The bumper on our warehouse robot is backed by a steel rim, 8 x 25 mm flat bar on edge. Along the flanks that rim needs holding against knocks, at four places a side. That makes eight stays a robot, 2,400 a year.

From the robot's middle, the rim's inner face is 418 mm out. From the floor, it runs from 34 to 59 high. The steel floor plate's top is at 40, and its edge is 416 out, so there's a 2 mm gap between plate and rim. A plastic cover's lower edge hangs over the bumper, just outside the rim, at a height of 60.

Worst case is the robot's end swinging into a rack at 0.3 m/s, which we put at 2,200 N straight inward, all of it at one stay. It may land anywhere on the rim's height.

A small gusset does this: a flat piece of 10 mm S235, laser-cut and welded to plate and rim, then powder coated with the frame. At 2,400 a year it nests among larger parts and needs no bending.

Its upright edge bears on the rim from the floor plate up to a height of 56, so it stays 4 mm below the cover's edge. The foot is 22 long, of which 20 stands on the plate and 2 bridges the gap. The top is 12 long, and the back slopes between them.

The worst blow lands on the rim's top edge, 19 mm above the plate: 2,200 x 19 = 42 N m. Over 20 mm of foot the section is 10 x 20²/6 = 667 mm³, so it sees 63 MPa, about a quarter of yield.

The model, in build123d:

```python
"""Rim stay, lying on its side: x runs outward from the robot's middle, y upward from the floor."""

from build123d import *

HALF_W = 440
BUMPER_T = 14
RIM_T = 8
RIM_Z = 34
RIM_H = 25
BASE_Z = 28
BASE_T = 12
FLOOR = BASE_Z + BASE_T
WEB_T = 10


def outline(corners, plane=Plane.XY):
    """A closed sketch through (u, v) corners; a third number rounds that corner."""
    with BuildSketch(plane) as sketch:
        with BuildLine():
            Polyline(*(c[:2] for c in corners), close=True)
        make_face()
        for u, v, r in (c for c in corners if len(c) > 2):
            fillet(sketch.vertices().sort_by_distance((u, v, 0))[0], r)
    return sketch.sketch


def plate(corners, thickness, plane=Plane.XY, mode=Mode.ADD):
    extrude(outline(corners, plane), thickness, dir=plane.z_dir, mode=mode)


rim, top = HALF_W - BUMPER_T - RIM_T, RIM_Z + RIM_H - 3
with BuildPart() as part:
    plate([(rim - 22, FLOOR), (rim, FLOOR), (rim, top), (rim - 12, top)], WEB_T)

result = part.part
```
